The last piece of a 5 kg robot arm: grippers bolt to its front, and it closes the tool end's body behind. Datum: the tool face, measuring back toward the arm; angles from the tool's pin.

- Front, ISO 9409-1-50-4-M6: pilot Ø63 h8, 6.5 long; recess Ø31.5 H7, 6.2 deep; four M6, 8 deep, on Ø50 at 45°; Ø6 H7 pin hole, 6.2 deep, on Ø50 at 0°.
- Body: Ø81, end face at 13 mm, bore Ø62 H7 with an O-ring rebate at its mouth; six M3 threads on Ø71, first at 30°; Ø3 dowel at radius 35.5, 180°, standing out 3 mm.
- A circuit board's near side lies at 15.9 mm. Its parts need 4.5 mm of room within Ø40, and 2.5 mm out to Ø58.
- Peak torque 50 N m about the axis; IP54.
- 500 a year.

The standard fixes the front, so the design is about fitting threads and electronics into little depth. An M6 thread 8 deep needs a drill 10 deep. The floor over the threads is therefore 12.8 mm thick, which leaves 2.8 mm beyond the drill's full width, 1.3 mm at the tip of its 118° point, and no water path. Inside the thread circle a Ø42 well goes down to 11 mm and gives the tall parts 4.9 mm.

Six M3 hold it. At 1.67 kN each and a friction of 0.15 they carry 6 × 1,670 × 0.15 × 0.0355 = 53 N m, just above the peak. Their heads sink in counterbores 3.5 deep outside the pilot, clear of the tool. A spigot of Ø61.96, 3 mm long, centres the flange in the body and carries the O-ring. The dowel's hole has 0.2 mm of play, so it shows the angle and doesn't fight the spigot.

I turn it from 6061-T6 bar, drill it from both sides and paint only the Ø81 rim and its shoulder black. Pilot, recess, spigot, holes, tool face and parting face are masked and stay bare: 0.05 mm of paint would add 0.1 mm to the pilot and jam the spigot. Small chamfers at the parting make a neat V-groove.

CAD program (CadQuery, mm):

```python
"""Tool flange. The tool face lies at z = -37, and +z runs back toward the arm; the tool's pin is on +x."""

import cadquery as cq

PITCH = 1  # M6
CLEAR = 3.4  # M3
COUNTERBORE = 6.2
LEAD = 0.5  # lead-in chamfer
EDGE = 0.3  # broken edge
PLAY = 0.04
DOWEL = 3
TOOL_FACE = -37
TOOL_SPLIT = -24
TOOL_D = 81
TOOL_SEAM, TOOL_BEVEL = 1, 2.5  # the V-groove between body and flange, and the flange's bevel
TOOL_ROOM_D = 62
TOOL_PCD, TOOL_SCREW_Z, TOOL_SPIGOT = 71, -27, (59, 3)  # the flange's screws; bore and length of its spigot
TOOL_FLOOR, TOOL_WELL = 12.8, (42, 11)  # the flange's thickness over the tool's threads; the well for the board's tall parts, and its floor's distance from the tool face
ISO_PILOT, ISO_RECESS, ISO_PCD, ISO_THREAD, ISO_PIN = (63, 6.5), (31.5, 6.2), 50, (6, 8), (6, 6.2)  # ISO 9409-1-50-4-M6
DOWEL_OUT = 3

shoulder, spigot, end = TOOL_FACE + ISO_PILOT[1], TOOL_ROOM_D - PLAY, TOOL_SPLIT + TOOL_SPIGOT[1]
floor, well = TOOL_FACE + TOOL_FLOOR, TOOL_FACE + TOOL_WELL[1]
recess_r, pilot_r, well_r = ISO_RECESS[0] / 2, ISO_PILOT[0] / 2, TOOL_WELL[0] / 2

outline = [
    (0, TOOL_FACE + ISO_RECESS[1]),
    (recess_r, TOOL_FACE + ISO_RECESS[1]),
    (recess_r, TOOL_FACE + 1),
    (recess_r + 1, TOOL_FACE),
    (pilot_r - 1, TOOL_FACE),
    (pilot_r, TOOL_FACE + 1),
    (pilot_r, shoulder),
    (TOOL_D / 2 - TOOL_BEVEL, shoulder),
    (TOOL_D / 2, shoulder + TOOL_BEVEL),
    (TOOL_D / 2, TOOL_SPLIT - TOOL_SEAM),
    (TOOL_D / 2 - TOOL_SEAM, TOOL_SPLIT),
    (spigot / 2, TOOL_SPLIT),
    (spigot / 2, end - EDGE),
    (spigot / 2 - EDGE, end),
    (TOOL_SPIGOT[0] / 2, end),
    (TOOL_SPIGOT[0] / 2, floor),
    (well_r + LEAD, floor),
    (well_r, floor - LEAD),
    (well_r, well),
    (0, well),
]

tool_face = cq.Workplane("XY", origin=(0, 0, TOOL_FACE))
screw_face = cq.Workplane("XY", origin=(0, 0, shoulder))
split_face = cq.Workplane("XY", origin=(0, 0, TOOL_SPLIT))

piece = cq.Workplane("XZ").polyline(outline).close().revolve(360, (0, 0, 0), (0, 1, 0))

# The tool's threads. A blind thread's tap drill goes two pitches further.
piece = (
    piece.copyWorkplane(tool_face)
    .polarArray(ISO_PCD / 2, 45, 360, 4)
    .circle(ISO_THREAD[0] / 2)
    .cutBlind(ISO_THREAD[1])
    .copyWorkplane(tool_face)
    .polarArray(ISO_PCD / 2, 45, 360, 4)
    .circle((ISO_THREAD[0] - PITCH) / 2)
    .cutBlind(ISO_THREAD[1] + 2 * PITCH)
)

# The tool's pin, reamed
piece = (
    piece.copyWorkplane(tool_face)
    .pushPoints([(ISO_PCD / 2, 0)])
    .circle(ISO_PIN[0] / 2)
    .cutBlind(ISO_PIN[1])
    .copyWorkplane(tool_face)
    .pushPoints([(ISO_PCD / 2, 0)])
    .circle(ISO_PIN[0] / 2 - 0.1)
    .cutBlind(ISO_PIN[1] + 0.6)
)

# The flange's screws
piece = (
    piece.copyWorkplane(screw_face)
    .polarArray(TOOL_PCD / 2, 30, 360, 6)
    .circle(COUNTERBORE / 2)
    .cutBlind(TOOL_SCREW_Z - shoulder)
    .copyWorkplane(screw_face)
    .polarArray(TOOL_PCD / 2, 30, 360, 6)
    .circle(CLEAR / 2)
    .cutBlind(TOOL_SPLIT - shoulder)
)

# The dowel's hole
piece = (
    piece.copyWorkplane(split_face)
    .pushPoints([(-TOOL_PCD / 2, 0)])
    .circle((DOWEL + 0.2) / 2)
    .cutBlind(-(DOWEL_OUT + LEAD))
)

result = piece
```
